- Holds the fixed end of the main spring in a ball launcher.
- Datum: the midplane between two plastic housing halves; the pin lies square to it.
- Seats: blind holes in both halves, with mouths 20 mm and floors 43.4 mm from the midplane. One fits a 4 mm pin closely over its last 14 mm; the other has a funnel mouth and fits only near its floor.
- The spring's hook, of 0.9 mm wire, pulls at the midplane and must not wander along the pin.
- Pull: 2 to 11 N, once every 4 s, for 100,000 cycles.
- Dry indoor air.
- 10,000 pieces a year.

The housings fix the diameter at 4 mm and leave 86.8 mm between floors, so the pin is 86 mm long and cannot fall out once they are closed. Both ends have a 0.4 mm chamfer to find their holes.

A groove at the middle, 1.2 mm wide and 3.2 mm across its floor, keeps the 0.9 mm hook in place. It is also the weakest section. The seats bear 29 mm from the middle on one side and about 43 mm on the other, so 11 N gives 11 × 29 × 43 / 72 = 190 N mm, or about 60 MPa there. Soft steel is ample.

I head the blank from C10C wire and roll the groove, which leaves no chips and no sharp turned edge under the hook. Zinc plating keeps rust away.

The part in build123d (millimetres):

```python
"""Anchor pin."""

from build123d import *

PIN_D = 4
ANCHOR_LENGTH = 86
ANCHOR_GROOVE = (3.2, 1.2)
PIN_CHAMFER = 0.4


def outline(*corners):
    """A polygon; a corner given as (x, y, r) is rounded."""
    with BuildSketch() as shape:
        Polygon(*[c[:2] for c in corners], align=None)
        for c in corners:
            if len(c) > 2:
                fillet(shape.vertices().sort_by_distance((c[0], c[1], 0))[0], c[2])
    return shape.sketch if shape.sketch.face().normal_at().Z > 0 else Sketch([-shape.sketch.face()])


def lathe(*profile, plane=Plane.XZ, axis=Axis.Z):
    """A solid of revolution from the corners (radius, height) of its section."""
    with BuildPart() as body:
        revolve(plane * outline(*profile), axis)
    return body.part


def rod(d, start, end, bevel):
    with BuildPart() as pin:
        with BuildSketch(Plane.XY.offset(start)):
            Circle(d / 2)
        extrude(amount=end - start)
        chamfer(pin.edges().filter_by(GeomType.CIRCLE), bevel)
    return pin.part


def groove(d, start, width):
    add(lathe((d / 2, start), (d, start), (d, start + width), (d / 2, start + width)), mode=Mode.SUBTRACT)


d, width = ANCHOR_GROOVE
with BuildPart() as pin:
    add(rod(PIN_D, -ANCHOR_LENGTH / 2, ANCHOR_LENGTH / 2, PIN_CHAMFER))
    groove(d, -width / 2, width)

result = pin.part
```
